- Leads eight lines, 5 to 8 mm thick, from a gantry's carriage down to a cable chain behind the beam. The lines lie still in it.
- Datum: floor of a U-shaped channel on the carriage, at its open end, on the middle line; x outward, z up.
- Channel: 81 mm wide inside, sides 65 mm high, bend radius 3 mm, running to x -160. Holes for M5 at x -18 and -62, y ±26.
- Chain: 72 mm wide, 32 high, level, its middle at z -42.5, arriving from farther out. Two M4 screws at y ±21, 19 mm from its end, clamp its last link, 34 mm long.
- The beam's end limits the reach to x 260.
- Moves at 1.5 m/s in coolant mist; 60 a year.

A closed duct with two opposite bends can't be milled in one piece, and 60 a year don't pay for a mould. Powder-printed PA12 gives the shape without tooling.

The duct is 80 × 50 mm outside, 0.5 mm clear of the channel's sides, and 68 × 26 mm inside, so the eight lines lie side by side. It drops 67.5 mm through bends of about 100 and 52 mm on the middle line. The tighter one is still six times the thickest line.

Over the channel the duct is open above, so a driver reaches the four M5 screws in its 7 mm floor. The lines go in after them, threaded through the closed part with the bends. The lower edges are bevelled 3 mm to clear the channel's bends. At the far end a socket, 0.3 mm wider than the chain on each side, takes the last link. Brass M4 inserts in its floor hold the clamping screws. The whole reaches x 248.

On top, just outside the channel, the duct carries an open box 16 mm deep. Without a drain it can hold 65 cm³ of coolant, so each side wall of the box has a 5 mm hole. The holes reach 0.5 mm below the box's floor and let the coolant out beside the duct, not into it.

The model, in CadQuery:

```python
"""Swan neck."""

import math
import cadquery as cq

BOTH = (-1, 1)
CLEAR = {3: 3.4, 4: 4.5, 5: 5.5, 6: 6.6, 8: 9, 10: 11, 12: 13.5, 16: 17.5}  # ISO 273 clearance holes
INSERT = (4, 5, 5)  # brass, M4, pressed warm into printed pieces
SHEET = 1.5  # thickness of the tray in which the chain's lower run lies
GUIDE = {
    25: dict(wide=23, high=22, hole=7, head=11, sink=9, top=40, gap=5.5, across=48, long=84, steel=58, grid=35, screw=6, deep=8),
    15: dict(wide=15, high=15, hole=4.5, head=7.5, sink=5.3, top=28, gap=4.3, across=34, long=61.4, steel=39.4, grid=26, screw=4, deep=5),
}
TUBE = 150
FACE = TUBE / 2
STRIP_T = 10
TRAY_Y = 155
BEAM_BEHIND = FACE + STRIP_T + GUIDE[25]["top"]
CAR_T = 15
SHELF_Z = 120
SHELF_TOP = SHELF_Z + CAR_T
CARRIER_Y = BEAM_BEHIND + TRAY_Y
X_CARRIER = (75, 32, 72)
CARRIER_WALL = 3
BRACKET_T = 3
CHANNEL_X = (-238, -78)
CHANNEL_H = 68
CHANNEL_SCREWS = [(x, CARRIER_Y + j * 26) for x in (-176, -90) for j in BOTH]  # the first two hold the swan neck too
NECK_W, NECK_H, NECK_WALL, NECK_BEND, NECK_R, NECK_SOCKET = 80, 50, 7, -323, (100, 52.5), 36
NECK_Z = SHELF_TOP + BRACKET_T + NECK_H / 2
NECK_LOW = SHEET + 3 - FACE + X_CARRIER[1] / 2 + 2 * X_CARRIER[0]  # the chain's lower run clears the screws in its tray
NECK_ANGLE = math.degrees(math.acos(1 - (NECK_Z - NECK_LOW) / sum(NECK_R)))
NECK_END = NECK_BEND - sum(NECK_R) * math.sin(math.radians(NECK_ANGLE))
NECK_SCREWS, NECK_BOLTS, NECK_START = CHANNEL_SCREWS[:2], [(-220, y) for _, y in CHANNEL_SCREWS[:2]], -167
GRIP_SCREWS, GRIP_IN = (-21, 21), 15  # they clamp a carrier's last link in its socket


def block(xs, ys, zs):
    return (
        cq.Workplane("XY")
        .box(abs(xs[1] - xs[0]), abs(ys[1] - ys[0]), abs(zs[1] - zs[0]))
        .translate((sum(xs) / 2, sum(ys) / 2, sum(zs) / 2))
    )


def neck_line(offset):
    """Ends of the two bends in the swan neck's side, that far above its middle line."""
    angle = math.radians(NECK_ANGLE)
    half = math.tan(angle / 2)
    r1, r2 = NECK_R[0] + offset, NECK_R[1] - offset
    x1, z1, t1 = NECK_BEND - r1 * half, NECK_Z + offset, (r1 - 0.5) * half
    x2, z2, t2 = NECK_END + r2 * half, NECK_LOW + offset, (r2 - 0.5) * half
    return [
        (x1 + t1, z1),
        (x1 - t1 * math.cos(angle), z1 - t1 * math.sin(angle)),
        (x2 + t2 * math.cos(angle), z2 + t2 * math.sin(angle)),
        (x2 - t2, z2),
    ]


def neck_side(half, start, end):
    top, bottom = neck_line(half), neck_line(-half)
    return (
        cq.Workplane("XZ", origin=(0, CARRIER_Y, 0))
        .moveTo(start, NECK_Z + half)
        .lineTo(*top[0])
        .tangentArcPoint(top[1], relative=False)
        .lineTo(*top[2])
        .tangentArcPoint(top[3], relative=False)
        .lineTo(end, NECK_LOW + half)
        .lineTo(end, NECK_LOW - half)
        .lineTo(*bottom[3])
        .tangentArcPoint(bottom[2], relative=False)
        .lineTo(*bottom[1])
        .tangentArcPoint(bottom[0], relative=False)
        .lineTo(start, NECK_Z - half)
        .close()
    )


NECK_GRIP = [(NECK_END - NECK_SOCKET + GRIP_IN, CARRIER_Y + y) for y in GRIP_SCREWS]


def make_swan_neck():
    """Takes the cables from the carriage down behind the beam, where the carrier has room for its whole travel.
    The brief's datum lies at (-238, 280, 138) here, and its x points to -x."""
    start, end, ys = NECK_START, NECK_END - NECK_SOCKET, (CARRIER_Y - NECK_W / 2, CARRIER_Y + NECK_W / 2)
    _, high, wide = X_CARRIER
    floor = NECK_Z - NECK_H / 2
    neck = (
        neck_side(NECK_H / 2, start, end)
        .extrude(NECK_W / 2, both=True)
        .union(block((CHANNEL_X[0] - 60, CHANNEL_X[0]), ys, (NECK_Z + NECK_H / 2 - 1, SHELF_TOP + CHANNEL_H)))
        .cut(neck_side(high / 2 - CARRIER_WALL, start + 1, end - 1).extrude(wide / 2 - 2, both=True))
        .cut(block((end, NECK_END - 2), (CARRIER_Y - wide / 2 - 0.3, CARRIER_Y + wide / 2 + 0.3), (NECK_LOW - high / 2, NECK_LOW + NECK_H)))
        .cut(block((CHANNEL_X[0] + 8, start), (ys[0] + 6, ys[1] - 6), (floor + NECK_WALL, NECK_Z + NECK_H)))
        .cut(block((CHANNEL_X[0] - 58, CHANNEL_X[0] - 3), (ys[0] + 3, ys[1] - 3), (NECK_Z + NECK_H / 2 - 1, SHELF_TOP + CHANNEL_H)))
    )
    # drains the open box through both side walls, from just below its floor
    drain = (
        cq.Workplane("XZ", origin=(0, ys[0], 0))
        .center(CHANNEL_X[0] - 30, NECK_Z + NECK_H / 2 + 1)
        .circle(5 / 2)
        .extrude(-NECK_W)
    )
    neck = neck.cut(drain)
    for y, j in zip(ys, (1, -1)):  # clears the channel's bends
        neck = neck.cut(
            cq.Workplane("YZ", origin=(start, 0, 0))
            .polyline([(y, floor), (y + j * 3, floor), (y, floor + 3)])
            .close()
            .extrude(CHANNEL_X[0] - start - 1)
        )
    screws = (
        cq.Workplane("XY", origin=(0, 0, floor))
        .pushPoints(NECK_SCREWS + NECK_BOLTS)
        .circle(CLEAR[5] / 2)
        .extrude(NECK_WALL)
    )
    grip = (
        cq.Workplane("XY", origin=(0, 0, NECK_LOW - high / 2))
        .pushPoints(NECK_GRIP)
        .circle(INSERT[1] / 2)
        .extrude(-6)
    )
    return neck.cut(screws).cut(grip)


result = make_swan_neck()
```
